Two cross members close the ends of a travelling dryer's frame, 1,370 mm wide, and the heating hood hangs from them on four upright M10 screws. Measured from the member's middle, its screws stand at 490 mm to each side, the frame's side beams, 30 mm wide and 50 mm high, butt against its inner face at 670 mm, and a sensor's strip is held on top by M5 screws at 650 and 605 mm on the near side. The hood weighs 300 N, and since it is raised corner by corner two diagonal screws may carry it all, 150 N each, while every screw needs 1 mm of freedom sideways for tilt and heat growth; the yearly need is 400.

An oblong S235 tube of 50 × 30 × 2, standing upright, matches the side beams' height, so the welded corners are flush above and below. It runs the full 1,370 mm, and the beams butt against its flat side.

Each screw passes through 12 mm holes in both walls, drilled in line in one stroke. They give the M10 its 1 mm all round. The two 7 mm holes at the near end go through the top wall only and take rivet nuts, because a 2 mm wall is too thin for an M5 thread.

The worst bending is at most 150 N × 180 mm = 27 N m, at a screw hole. There the section modulus is down to about 2,800 mm³, and the stress is 10 MPa. The section therefore follows from the joints rather than from strength.

The part in FreeCAD (millimetres):

```python
"""Cross member."""

import FreeCAD as App
import Part
from FreeCAD import Vector

SIDES = (-1, 1)
WALL, TUBE_R = 2, 3  # all square and oblong tubes
FRAME_W = 1370
TUBE_W, TUBE_H = 30, 50
JACK_Y = 490
JACK_HOLE = 12
STRIP_SCREWS = (-650, -605)
RIVET_NUT_D = 7


def holes(shape, d, z0, z1, places):
    return shape.cut([Part.makeCylinder(d / 2, z1 - z0, Vector(x, y, z0)) for x, y in places])


def rounded_bar(width, height, length, radius):
    """Bar along Y, centred on the origin, with its long edges rounded."""
    bar = Part.makeBox(width, length, height, Vector(-width / 2, -length / 2, -height / 2))
    long_edges = [e for e in bar.Edges if abs(e.Vertexes[0].Y - e.Vertexes[-1].Y) > length / 2]
    return bar.makeFillet(radius, long_edges)


def tube(width, height, length):
    """Oblong tube along Y, centred on the plane of its section."""
    outer = rounded_bar(width, height, length, TUBE_R)
    inner = rounded_bar(width - 2 * WALL, height - 2 * WALL, length, TUBE_R - WALL)
    return outer.cut(inner)


member = tube(TUBE_W, TUBE_H, FRAME_W)
member = holes(member, JACK_HOLE, -TUBE_H, TUBE_H, [(0, s * JACK_Y) for s in SIDES])
member = holes(member, RIVET_NUT_D, 0, TUBE_H, [(0, y) for y in STRIP_SCREWS])

result = member
Part.show(result)
```
